The rolling part of a robot's forearm, between roll drive and wrist. 40 a year.

Datum: the rear face of the roll bearing; z forward.
- Bearing: 50 mm bore, 13 wide. Its inner ring must be clamped against a 3 mm washer behind it.
- Reducer behind the washer: 21 mm centring bore, eight M4 threads on a 42 mm circle.
- A fixed cap round the bearing ends at z = 18, with a 68 mm opening.
- A still 15 mm tube ends in the axis; its plastic bearing is 17 across and 10 long.
- Wrist: its rear face at z = 147, with a 57 mm socket 3.5 deep. Four M5 screws come from its side on a 64 mm circle, at 30, 150, 210 and 330°.
- Six cables lie inside in a coil 45 mm across, and must wind freely.
- Load: 115 N m bending at the bearing, 57 N m torque.
- Outside at most 80 mm.

All the fits lie on one axis, so the part is turned and bored from 6061 bar, and only the end holes are drilled on the mill.

The cable coil sets the bore at 54 mm. The wall is 10 mm, because the M5 threads on the 64 mm circle then lie in its middle; that gives 74 mm outside.

At the rear a 20 mm floor takes the eight M4 screws, whose heads sit inside the tube. A pilot of 21 mm centres it in the reducer and holds the plastic bearing. The 50 mm seat begins 0.2 mm in front of the bearing's rear face, so the ring stands proud and is nipped between washer and shoulder.

That shoulder is 60 mm across and passes the cap's 68 mm opening. The full diameter starts at z = 19, 1 mm clear of the cap.

The slimmest loaded section is where the wall meets the floor. The 60 mm neck ends at z = 19 and the 54 mm bore starts at z = 20, so the load passes through a ring 3 mm thick. Its modulus is about 7,300 mm³, so 115 N m gives some 16 MPa, to which the sharp corners and the wall's step outward add locally; 6061-T6 yields at about 240 MPa. The seat with its 16 mm hole has about 12,100 mm³, and sees some 10 MPa before the screw holes. A 3 mm spigot centres the wrist.

CAD program (build123d, mm):

```python
"""Forearm tube."""

import math
from collections import namedtuple
from build123d import *

def polar(radius, angle):
    return Vector(radius * math.cos(math.radians(angle)), radius * math.sin(math.radians(angle)))


def circle_of(pitch_d, count, start=0):
    return [polar(pitch_d / 2, start + 360 * k / count) for k in range(count)]


PITCH = {2.5: 0.45, 3: 0.5, 4: 0.7, 5: 0.8, 6: 1, 8: 1.25, 10: 1.5, 16: 2}
CLEAR = {2.5: 2.9, 3: 3.4, 4: 4.5, 5: 5.5, 6: 6.6, 8: 9, 10: 11, 16: 17.5}  # ISO 273, medium
LEAD_IN = 0.5
SLIP = 0.03  # play of a pilot, taken off the shaft
G6 = 0.015  # play of a pin or shaft that is pushed through bearings
H6 = 0.015  # play of a pilot that centres a gear: h6 in H7
NIP = 0.2  # a clamped ring stands so far proud of its seat
Reducer = namedtuple("Reducer", "d length nose pilot bolt_circle bolt bolts output_d output_circle output_bolt output_count output_start bore top set_screw")
SMALL_REDUCER = Reducer(70, 30, 6, 0, 62, 3, 6, 52, 42, 4, 8, 22.5, 21, 24, 3)  # size 20, hollow
FOREARM = 500
ROLL_FACE = -50
TUBE_D, TUBE_BORE, TUBE_FLOOR, TUBE_SPIGOT = 74, 54, 20, (57, 3)
ROLL_RING, ROLL_WASHER_T = (50, 64, 80, 13), 3  # crossed-roller ring, the roll's only output bearing: bore, race, outside, width; both its rings are nipped
ROLL_CAP_T = 5
GUARD_D = 15
GUARD_BEARING = (17, 10)
TUBE_BOLTS = [polar(32, a) for a in (30, 150, 210, 330)]
WRIST_L = 300
TUBE_L = FOREARM - WRIST_L + ROLL_FACE - ROLL_WASHER_T
UP, DOWN, LEFT, RIGHT, FRONT, BACK = (Vector(v) for v in ((0, 0, 1), (0, 0, -1), (-1, 0, 0), (1, 0, 0), (0, -1, 0), (0, 1, 0)))


def half_section(*corners):
    """Half the section of a round piece about z, through corners (diameter, z), or (diameter, z, chamfer)."""
    points, out = [Vector(c[0] / 2, 0, c[1]) for c in corners], []
    for k, (p, corner) in enumerate(zip(points, corners)):
        neighbours = (points[k - 1], points[(k + 1) % len(points)])
        out += [p + (q - p).normalized() * corner[2] for q in neighbours] if len(corner) > 2 else [p]
    return Face(Wire.make_polygon(out))


def at(height, spots, plane=Plane.XY):
    return [plane.from_local_coords((*tuple(Vector(s))[:2], height)) for s in spots]


def holes(mouths, way, *steps):
    """Cuts holes along a way; the steps (diameter, depth) run from the mouth inward."""
    corners = [(0, steps[0][1]), *steps] + [(0, steps[-1][1])] * bool(steps[-1][0])
    tool = Solid.revolve(half_section(*corners), 360, Axis.Z)
    with Locations(*[Plane(mouth, z_dir=way) for mouth in mouths]):
        add(tool, mode=Mode.SUBTRACT)


def drilled(mouths, way, d, depth):
    holes(mouths, way, (d, 0), (d, depth))


def tapped(mouths, way, m, depth, run_out=None):
    """A blind thread, with its core hole deeper by run_out, or else by two pitches."""
    core, bottom = round(m - PITCH[m], 2), depth + (run_out or 2 * PITCH[m])
    holes(mouths, way, (m, 0), (m, depth), (core, depth), (core, bottom), (0, bottom + 0.3 * core))


def output_bolts(gear):
    return circle_of(gear.output_circle, gear.output_count, gear.output_start)


TUBE_PILOT_L = ROLL_WASHER_T + 3

(spigot_d, spigot_l), (bore, race, _, width) = TUBE_SPIGOT, ROLL_RING
pilot, hole, neck, (bush_d, bush_l) = SMALL_REDUCER.bore - H6, GUARD_D + 1, width + ROLL_CAP_T + 1, GUARD_BEARING
with BuildPart() as tube:
    revolve(half_section((hole, bush_l - TUBE_PILOT_L), (bush_d, bush_l - TUBE_PILOT_L), (bush_d, -TUBE_PILOT_L, LEAD_IN),
                         (pilot, -TUBE_PILOT_L, LEAD_IN), (pilot, NIP), (bore - G6, NIP, LEAD_IN), (bore - G6, width), (race - 4, width),
                         (race - 4, neck), (TUBE_D, neck, 1), (TUBE_D, TUBE_L, LEAD_IN), (spigot_d - SLIP, TUBE_L), (spigot_d - SLIP, TUBE_L + spigot_l, LEAD_IN),
                         (TUBE_BORE, TUBE_L + spigot_l), (TUBE_BORE, TUBE_FLOOR), (hole, TUBE_FLOOR)), Axis.Z)
    drilled(output_bolts(SMALL_REDUCER), UP, CLEAR[4], TUBE_FLOOR)
    tapped(at(TUBE_L, TUBE_BOLTS), DOWN, 5, 13)

result = tube.part
```
